Eleven steel plates split the arc in each pole of a 690 V breaker, and an insulating wall on either side has to hold them apart at 3 mm pitch and keep them off the moulded chamber. The plates are 1.52 mm thick and 26.5 mm long, the first centred 11.5 mm ahead of the wall's seat; each has two tabs a side, 3 mm wide and standing out 1.5 mm, which alternate from plate to plate between 10.45 and 21.65 mm, and 4.85 and 16.05 mm, from one end, the opposite side having the same pattern counted from the other end. There is room for 26.7 mm of length, 45 mm of height and 1.8 mm between the plates' edges and the chamber; the stack is put together by hand before it drops in, and 360,000 walls are needed a year.

What matters here is an insulator that does not melt in front of an arc and is cheap at 360,000 a year. Vulcanised fibre sheet, cut with a steel-rule die, meets both. At 1.5 mm it is as thick as the tabs are long, so their ends finish flush and the wall still fits the 1.8 mm gap.

The 22 holes are round, 3.15 mm across. A tab measures √(3² + 1.52²) = 3.36 mm over its corners, so the corners bite into the fibre and the stack holds together while it is handled. Once it is in the chamber, the moulding keeps the walls on.

Because the tabs alternate, holes in one row are 6 mm apart and 2.85 mm of fibre is left between them. At 3 mm they would run into each other. The pattern reads the same from the opposite end for the other side, so one part serves both. The outline is 26.5 × 44.8 mm, which leaves 0.2 mm of play under the roof.

The part in OpenSCAD (millimetres):

```openscad
// Chute wall.

$fn = 96;

SIDES = [-1, 1];
PLAY = 0.2;
ROOF = 59;
PAD = 14;
CHUTE = [150, 176.5];
FIBRE_T = 1.5;
TAB_PITCH = 5.6;
SPLITTERS = [for (k = [0:10]) 25.5 + 3 * k];

// A rectangle from the origin with rounded corners.
module oblong(size, radius) {
    offset(r = radius) offset(delta = -radius) square(size);
}

// A plate with holes [x, y, diameter].
module plate(size, radius, holes, thickness) {
    linear_extrude(thickness)
        difference() {
            oblong(size, radius);
            for (h = holes)
                translate([h[0], h[1]]) circle(d = h[2]);
        }
}

function tab_heights(side) =
    [for (k = SIDES) (CHUTE[1] - CHUTE[0]) / 2 + TAB_PITCH * (k + side / 2)];

holes = [
    for (k = [0:len(SPLITTERS) - 1])
        for (h = tab_heights(k % 2 == 0 ? 1 : -1))
            [h, SPLITTERS[k] - PAD, 3.15]
];

plate([CHUTE[1] - CHUTE[0], ROOF - PAD - PLAY], 1, holes, FIBRE_T);
```
